On the inner mast of a lift truck, one electric cable runs up, over a wheel and down to the carriage. We need that wheel.

It turns on a 6205 bearing (25 × 52 × 15 mm), seated on a pin that stands out of a steel hanger. From the hanger's face, the pin has a collar 41 mm across and 3 mm thick, then a shoulder; the bearing starts at 4.5 mm. The cable is 6.5 mm thick and lies 12 mm from that face. Its two falls drop 49.25 mm either side of the pin's axis, to glands straight below. A cross-plate passes 55 mm above the axis.

A spring keeps 40 N in the cable. The wheel turns at about 11 rpm, back and forth, in air with some chain oil. 400 a year.

The falls set the groove: 98.5 mm between cable centres, less the cable, is a root of 92 mm. That bends the cable to an inner radius of 46 mm, 7 times its diameter. Many flexing types need 7.5 or 10 times, so the cable must be a high-flex one that is rated for 46 mm or less. The groove is 7.5 mm wide and 6 mm deep. The rims are 104 mm across and pass 3 mm under the cross-plate, so even a slack cable can't climb out at the top.

With 80 N on the bearing, strength doesn't matter. C45 bar, turned in one piece and blackened, gives a firm bearing seat and stands the oil.

The groove lies midway over the bearing, so the cable doesn't tilt it. A lip holds the bearing on the hanger's side and a bore circlip on the other, in a groove 55 mm across. The lip's 46 mm opening passes round the pin's collar, and its face stays 1.5 mm off the hanger.

The model, in OpenSCAD:

```openscad
// Cable sheave. The bearing stands on z = 0, which is 4.5 mm off the hanger's face; +z points away from the hanger.

$fn = 180;

SHEAVE_BEARING = [25, 52, 15];
SHEAVE_SEAT = SHEAVE_BEARING[2];
// seat N7, with a groove for a circlip DIN 472 52 x 2
SEAT_PRESS = 0.02;
SEAT_LIP = 3;
SEAT_GROOVE = [1.5, 2.15];
SEAT_LAND = 4.5;
SHEAVE_D = 104;
SHEAVE_ROOT = 92;
SHEAVE_GROOVE = 7.5;

module sheave() {
    root = SHEAVE_ROOT;
    groove = SHEAVE_GROOVE;
    bearing = SHEAVE_BEARING[1];
    seat = SHEAVE_SEAT;

    deep = SEAT_GROOVE[0];
    wide = SEAT_GROOVE[1];
    r = SHEAVE_D / 2;
    bore = (bearing - SEAT_PRESS) / 2;
    lip = bearing / 2 - SEAT_LIP;
    low = (seat - groove) / 2;
    high = (seat + groove) / 2;
    top = seat + wide + SEAT_LAND;

    // The half section (radius, z)
    rotate_extrude()
        polygon([
            [lip, -SEAT_LIP],
            [r - 0.5, -SEAT_LIP],
            [r, 0.5 - SEAT_LIP],
            [r, low],
            [root / 2, low],
            [root / 2, high],
            [r, high],
            [r, top - 0.5],
            [r - 0.5, top],
            [bore + 0.5, top],
            [bore, top - 0.5],
            [bore, seat + wide],
            [bearing / 2 + deep, seat + wide],
            [bearing / 2 + deep, seat],
            [bore, seat],
            [bore, 0],
            [lip, 0]
        ]);
}

sheave();
```
